Datum: the ground under the middle of the front axle; x sideways, y rearward, z up.

- The part is the middle of a rover's white outer shell, with its crown near z 256.
- Side panels meet it along x ±111 from y 207 to 299, then along a slant to (±186, 427). Their tabs reach under it, with 2.9 mm tapping screws from below at (±103, 244), (±103, 288) and (±139, 363). Rear fenders, which are screwed to the side panels alone, meet it from (±186, 427) to (±169, 456).
- At the rear it rests on two 14 mm pillars, tops at (±155, 402, 196), with M3 screws coming up through them.
- A camera strip, up to 42 mm wide, lies on it from y 171 to 286 with its seat at z 251. Ahead of y 187 it reaches down to z 242. It has screws from below at y 220 and 268, and a 2.5 mm cable.
- A hand may press 50 N on the middle.
- Nothing may show on top. One a year.

All fixings must come from below, so the underside carries the detail and the top stays smooth. PA12 printing forms both at once, and one roof a year could never repay a mould.

The edge is 10 mm thick. Inside it, two fields are thinned to 4 mm to save mass. The middle stays thick because the camera strip's bed cuts into it, leaving about 5 mm at its rear end, and 2.5 mm over the cable's channel. With 50 N on a span of 206 mm between the side screws, the moment is 2.6 N m. Over some 100 mm of section, 5 mm thick, that is about 6 MPa.

Six 9 mm bosses take the side panels' screws. Each rear seat is a 15 mm socket, 3 mm deep, which centres on its pillar with 0.5 mm of play and holds an M3 insert.

Each seam, with side panel or fender, is set back 0.2 mm. A channel under the strip hides the camera's cable.

The model, in CadQuery:

```python
"""Roof."""

import math
import cadquery as cq

M3_HEAD = 6.5
TAPPING_CLEAR = 3.2
TAPPING_PILOT = 2.2
BOSS_D = 9
WHEEL_R = 80
WHEELBASE = 470
CROWN_Z, CROWN_FALL = 256, 0.0005
SEAM_X, SEAM_Z, SLOPE = 111, 243, 0.6
CAMBER_Y, CAMBER, SIDE_FALL = 290, (0.0007, 0.0004), 0.12  # camber ahead and behind; the side crease falls straight to the front
REAR_ARCH_X = 222
REAR_ARCH_R = 112
RIM, SHELL_WALL, SEAM = 10, 4, 0.2
SIDE_X = 244
ROOF_NOSE = (0, 173)
ROOF_CORNER = (86, 178)
SEAM_FRONT = (SEAM_X, 207)
SEAM_KNEE, SEAM_TEE, SEAM_SIDE, ARM_END = (SEAM_X, 299), (186, 427), (SIDE_X + 4, 321), (169, 456)
ROOF_TAIL, ROOF_TAIL_CORNER = (0, 296), (90, 304)
ROOF_TABS = [(SEAM_X, 244, 0), (SEAM_X, 288, 0), (146, 359, -30)]  # x, y on the seam, and the tab's heading
TAB_REACH = 8
ROOF_FIELD = [(27, 190), (78, 194), (95, 214), (95, 288), (27, 282)]  # where the shell is thinned from below
SHELL_SEATS = [(122, 266, 222), (155, 402, 196)]  # tops of the pillars that carry the shell
PILLAR_D = 14
STRIP_PLAN = [(19, 171), (21, 185), (14, 286)]
STRIP_FLOOR = 251
STRIP_NECK = 187
STRIP_SCREWS, STRIP_SCREW_Z = (220, 268), 245
CAMERA_WAY = [(-3, 185), (3, 185), (8, 190), (34, 198), (30, 207), (2, 197), (-3, 191)]


def blend(a, b, width):
    """The higher of two heights, rounded over width where they cross."""
    return (a + b + math.hypot(a - b, width)) / 2


def arch_z(dy, radius):
    """Height of an arch over an axle; past 55 degrees it runs on straight."""
    on = min(abs(dy), radius * math.sin(math.radians(55)))
    return WHEEL_R + math.sqrt(radius**2 - on**2) - (abs(dy) - on) * math.tan(math.radians(55))


def shell_z(x, y):
    """Height of the white shell's upper face."""
    x, camber = abs(x), CAMBER[y > CAMBER_Y] * (y - CAMBER_Y) ** 2
    outward = blend(x - SEAM_X, 0, 20) / (SIDE_X - SEAM_X)
    fall = camber * (1 - outward) + SIDE_FALL * blend(SEAM_SIDE[1] - y, 0, 20) * outward
    crown, slope = CROWN_Z - CROWN_FALL * x**2 - camber / 2, SEAM_Z - SLOPE * (x - SEAM_X) - fall
    arch = arch_z(y - WHEELBASE, REAR_ARCH_R) - (0.016 if x > REAR_ARCH_X else 0.006) * (x - REAR_ARCH_X) ** 2
    return blend(-blend(-crown, -slope, 5), arch, 6)


def whole(half):
    """A half outline and its mirror image as one outline."""
    return [*half, *((-x, y) for x, y in half[::-1] if x)]


def inset(plan, by):
    """An anticlockwise outline with its edges moved inward: all by one amount, or the edge after each corner by its own."""
    by = by if isinstance(by, list) else [by] * len(plan)
    ways = [(cq.Vector(b) - cq.Vector(a)).normalized() for a, b in zip(plan, plan[1:] + plan[:1])]
    out = []
    for k, (x, y) in enumerate(plan):
        u, v = ways[k - 1], ways[k]
        turn = u.cross(v).z
        if abs(turn) > 0.2:
            move = (v * by[k - 1] - u * by[k]) * (1 / turn)
        else:
            move = cq.Vector(-u.y - v.y, u.x + v.x) * ((by[k - 1] + by[k]) / 4)
        out.append((x + move.x, y + move.y))
    return out


def ring(plan, z, r=0.0, lift=0.0):
    """An outline with its corners eased over r, at the height z or laid on the surface z(x, y) + lift."""
    pts, r = [cq.Vector(p) for p in plan], r if isinstance(r, list) else [r] * len(plan)
    ease = [
        [p + (q - p).normalized() * min(d, 0.45 * (q - p).Length) for q in (pts[k - 1], pts[(k + 1) % len(pts)])]
        for k, (p, d) in enumerate(zip(pts, r))
    ]

    def up(p):
        return cq.Vector(p.x, p.y, (z(p.x, p.y) if callable(z) else z) + lift)

    steps, edges = [k / 5 for k in range(6)], []
    for k, (p, (a, b)) in enumerate(zip(pts, ease)):
        c = ease[(k + 1) % len(pts)][0]
        if r[k]:
            edges.append(cq.Edge.makeBezier([up(a), up(p), up(b)]))
        if callable(z):
            edges.append(cq.Edge.makeSpline([up(b + (c - b) * t) for t in steps], parameters=steps))
        else:
            edges.append(cq.Edge.makeLine(up(b), up(c)))
    return cq.Wire.assembleEdges(edges)


def stack(*rings):
    """A faceted body through rings."""
    return cq.Workplane(obj=cq.Solid.makeLoft(list(rings), True))


def prism(plan, z0, z1, r=0.0):
    return cq.Workplane(obj=cq.Solid.extrudeLinear(ring(plan, z0, r), [], cq.Vector(0, 0, z1 - z0)))


def rod(at, d, length):
    """A cylinder upward from a point."""
    return cq.Workplane("XY", origin=at).circle(d / 2).extrude(length)


def trim(plan, surface, bevels, r=0.0, drop=7):
    """Upright walls round a plan, bevelled where they meet the surface."""
    top = inset(plan, [b * (drop + 4) / drop for b in bevels])
    return stack(ring(plan, 60, r), ring(plan, surface, r, -drop), ring(top, surface, r, 4), ring(top, 290, r))


def section(points, y):
    """A curve across the rover through points (x, z), closed below."""
    top = [cq.Vector(x, y, z) for x, z in points]
    rest = [top[-1], cq.Vector(top[-1].x, y, -20), cq.Vector(top[0].x, y, -20), top[0]]
    return cq.Wire.assembleEdges(
        [
            cq.Edge.makeSpline(top, parameters=[float(k) for k in range(len(top))]),
            *(cq.Edge.makeLine(a, b) for a, b in zip(rest, rest[1:])),
        ]
    )


def under_roof(depth):
    """All that lies more than depth under the middle of the white shell."""
    sections = [section([(x, shell_z(x, y) - depth) for x in range(-198, 199, 18)], y) for y in range(160, 481, 40)]
    return cq.Workplane(obj=cq.Solid.makeLoft(sections))


def pair(body):
    """A body on one side, with its image on the other."""
    return body.mirror("YZ", union=True)


def tab_point(x, y, heading):
    """The point at which a tab meets the boss above it, at its screw."""
    way = math.radians(heading)
    return (x - TAB_REACH * math.cos(way), y - TAB_REACH * math.sin(way), round(shell_z(x, y) - RIM - 2))


def seat_boss(x, y, z):
    return rod((x, y, z - 3), PILLAR_D + 6, shell_z(x + PILLAR_D / 2 + 3, y) - z + 1)


def seat_socket(x, y, z):
    """Takes a pillar's top, and the insert for its screw."""
    r, lead, insert_r = (PILLAR_D + 1) / 2, 0.8, 2
    return (
        cq.Workplane("XZ", origin=(x, y, z))
        .polyline(
            [
                (0, -4),
                (r + lead, -4),
                (r + lead, -3),
                (r, -3 + lead),
                (r, 0),
                (insert_r, 0),
                (insert_r, 7.5),
                (0, 7.5),
            ]
        )
        .close()
        .revolve(360, (0, 0), (0, 1))
    )


def both(half):
    return half + half[::-1]


def make_roof():
    plan = inset(
        whole([ROOF_NOSE, ROOF_CORNER, SEAM_FRONT, SEAM_KNEE, SEAM_TEE, ARM_END, ROOF_TAIL_CORNER, ROOF_TAIL]),
        both([0, 0, SEAM, SEAM, SEAM, 0, 0]),
    )
    bevels, radii = both([7, 7, 0.4, 0.4, 0.4, 3, 3]), [0, 10, 0, 0, 0, 0, 14, 0, 14, 0, 0, 0, 0, 10]
    tabs, chin = [tab_point(*t) for t in ROOF_TABS], STRIP_PLAN[1][0] + 0.3

    roof = under_roof(0).intersect(trim(plan, shell_z, bevels, radii)).cut(under_roof(RIM))
    roof = roof.cut(pair(under_roof(SHELL_WALL).intersect(prism(ROOF_FIELD, 200, 270, 6))))

    # Bosses for the flanks' tabs, and the rear seats
    for at in tabs:
        roof = roof.union(pair(rod(at, BOSS_D, 12)))
    roof = roof.union(pair(seat_boss(*SHELL_SEATS[1])))
    for at in tabs:
        roof = roof.cut(pair(rod(at, TAPPING_PILOT, 10)))
    roof = roof.cut(pair(seat_socket(*SHELL_SEATS[1])))

    # Bed of the sensor strip
    roof = roof.cut(prism(inset(whole(STRIP_PLAN), -0.3), STRIP_FLOOR, 270)).cut(
        cq.Workplane("XY", origin=(0, 160, 230)).box(
            2 * chin, STRIP_NECK + 0.3 - 160, STRIP_FLOOR + 1 - 230, centered=(True, False, False)
        )
    )

    # Its cable way and screws
    roof = roof.cut(prism(CAMERA_WAY, 235, STRIP_FLOOR - 2.5))
    screws = [(0, y) for y in STRIP_SCREWS]
    level = (0, 0, STRIP_SCREW_Z)
    return (
        roof.union(cq.Workplane("XY", origin=level).pushPoints(screws).circle(BOSS_D / 2).extrude(4))
        .cut(cq.Workplane("XY", origin=level).pushPoints(screws).circle(M3_HEAD / 2).extrude(-5))
        .cut(cq.Workplane("XY", origin=level).pushPoints(screws).circle(TAPPING_CLEAR / 2).extrude(10))
    )


result = make_roof()
```
